Each finger of a robot hand needs a fixed root. You are designing that root, 90 a year.

Datum: the hand's axis and its mounting face. "Up" is along the axis, "out" is away from it.
- The palm's top face is 10 mm up. M3 screws come through it from below, 27.5 and 35.5 mm out.
- The finger hinges 60 mm up and 35 mm out, on a 3 mm dowel pressed into two finger plates. Their inner faces lie 4.3 mm to each side of the finger's middle plane.
- A tie bar, 3 mm thick, swings in the middle plane on a 3 mm dowel, 56 mm up and 44 mm out. That dowel must not work loose.
- A steadying ring surrounds the root from 28 to 31 mm up; its slot is 8.8 mm wide.
- The grip's housing stands on the palm between the fingers. Its round foot has a radius of 23.7 mm and reaches 12.5 mm up.

In a full grip the hinge carries about 450 N, mostly toward the palm, and the tie about 160 N.

The space between the finger plates sets the thickness: 8.2 mm leaves 0.2 mm on each side, and it also passes the ring's slot. The tie has to swing in the same middle plane, so the upper end is slit 3.2 mm wide from 50 mm up. That leaves two ears of 2.5 mm.

The ears carry both pins. At the hinge, 450 N over 2 × 2.5 × 3 mm gives 30 MPa, which is little. I still take 7075, for the thin ears and the small threads.

The hinge bore is 3.1 mm, because that dowel is held by the finger plates and turns here. The tie's bore is reamed to 2.99 mm, so its dowel sits tight and the bar turns on it.

Two M3 threads, 7 mm deep, take the palm's screws. A window of 19 × 7 mm saves weight between them and the slit. The piece is milled from a block in two set-ups.

The part in build123d (millimetres):

```python
"""Knuckle, drawn with x up from the hand's mounting face, y out from its axis and z across from the finger's middle plane."""

import math
from contextlib import contextmanager
from build123d import *

PALM = (6, 10)
KNUCKLE = (60, 35)
TIE_ROOT = (56, 44)
FINGER_PLATE = 2.5
INNER_LAYER = 1.6
PIN_D = 3
PIN_HOLE = 3.1
PITCH = {2: 0.4, 2.5: 0.45, 3: 0.5, 4: 0.7, 5: 0.8, 6: 1, 6.35: 1.27, 8: 1.25, 12: 1.5, 16: 1.5, 22: 1.5}


def polar(r, angle, centre=(0, 0)):
    return centre[0] + r * math.cos(math.radians(angle)), centre[1] + r * math.sin(math.radians(angle))


KNUCKLE_SCREWS = (27.5, 35.5)


@contextmanager
def boss(low, high, plane=Plane.XY, mode=Mode.ADD):
    """Extrudes the sketch drawn inside from low to high."""
    with BuildSketch(mode=Mode.PRIVATE) as sketch:
        yield sketch
    extrude(plane.offset(low) * sketch.sketch, amount=high - low, dir=plane.z_dir, mode=mode)


def pocket(low, high, plane=Plane.XY):
    return boss(low, high, plane, Mode.SUBTRACT)


def outline(*points, mode=Mode.ADD):
    area = sum(a[0] * b[1] - a[1] * b[0] for a, b in zip(points, points[1:] + points[:1]))
    Polygon(*(points if area > 0 else points[::-1]), align=None, mode=mode)


def rect(x0, x1, y0, y1, r=0, mode=Mode.ADD):
    with Locations(((x0 + x1) / 2, (y0 + y1) / 2)):
        RectangleRounded(x1 - x0, y1 - y0, r, mode=mode) if r else Rectangle(x1 - x0, y1 - y0, mode=mode)


def taper(a, ra, b, rb, mode=Mode.ADD):
    """Two circles and the tangents between them."""
    way, lean = math.degrees(math.atan2(b[1] - a[1], b[0] - a[0])), math.degrees(math.acos((ra - rb) / math.dist(a, b)))
    p = [polar(r, way + t, c) for c, r, t in ((a, ra, lean), (a, ra, 180), (a, ra, -lean), (b, rb, -lean), (b, rb, 0), (b, rb, lean))]
    add(Face(Wire([Edge.make_three_point_arc(*p[:3]), Edge.make_line(p[2], p[3]), Edge.make_three_point_arc(*p[3:]), Edge.make_line(p[5], p[0])])), mode=mode)


def on(z, points):
    return [Pos(x, y, z) for x, y in points]


def facing(way, points):
    return [Plane(p, z_dir=way).location for p in points]


HOLES = []


def sunk_shape(places, *section, kind="plain"):
    HOLES.extend((kind, p, section) for p in places)
    cutter = Solid.revolve(Face(Wire.make_polygon([(r, 0, z) for r, z in ((0, 0), *section, (0, section[-1][1]))])), 360, Axis.Z)
    add([p * cutter for p in places], mode=Mode.SUBTRACT)


def drilled(places, d, depth):
    sunk_shape(places, (d / 2, 0), (d / 2, -depth))


def reamed(places, d, depth):
    sunk_shape(places, (d / 2, 0), (d / 2, -depth), kind="reamed")


def pinned(places, d, depth):
    """Reamed under size, so that a 3 mm m6 dowel is 0.012 to 0.018 tight."""
    reamed(places, d - 0.01, depth)


def tapped(places, m, depth):
    """A blind thread, with the tap drill two pitches deeper."""
    core = round(m - PITCH[m], 1) / 2
    sunk_shape(places, (m / 2, 0), (m / 2, -depth), (core, -depth), (core, -depth - 2 * PITCH[m]), kind="thread")


half = INNER_LAYER + FINGER_PLATE
with BuildPart() as knuckle:
    with boss(-half, half):
        outline((PALM[1], 24), (34, 24), (KNUCKLE[0], KNUCKLE[1] - 4.5), KNUCKLE, TIE_ROOT, (TIE_ROOT[0] - 1, TIE_ROOT[1] + 3.8), (PALM[1], 39))
        taper(KNUCKLE, 4.5, TIE_ROOT, 4)
    with pocket(-30, 30, Plane((0, 36, 0), (1, 0, 0), (0, 1, 0))):
        rect(50, 80, -INNER_LAYER, INNER_LAYER)
    with pocket(-half, half):
        rect(25, 44, 29.5, 36.5, 3.2)
    pinned(on(half, [TIE_ROOT]), PIN_D, 2 * half)
    drilled(on(half, [KNUCKLE]), PIN_HOLE, 2 * half)
    tapped(facing((-1, 0, 0), [(PALM[1], y, 0) for y in KNUCKLE_SCREWS]), 3, 7)

result = knuckle.part
```
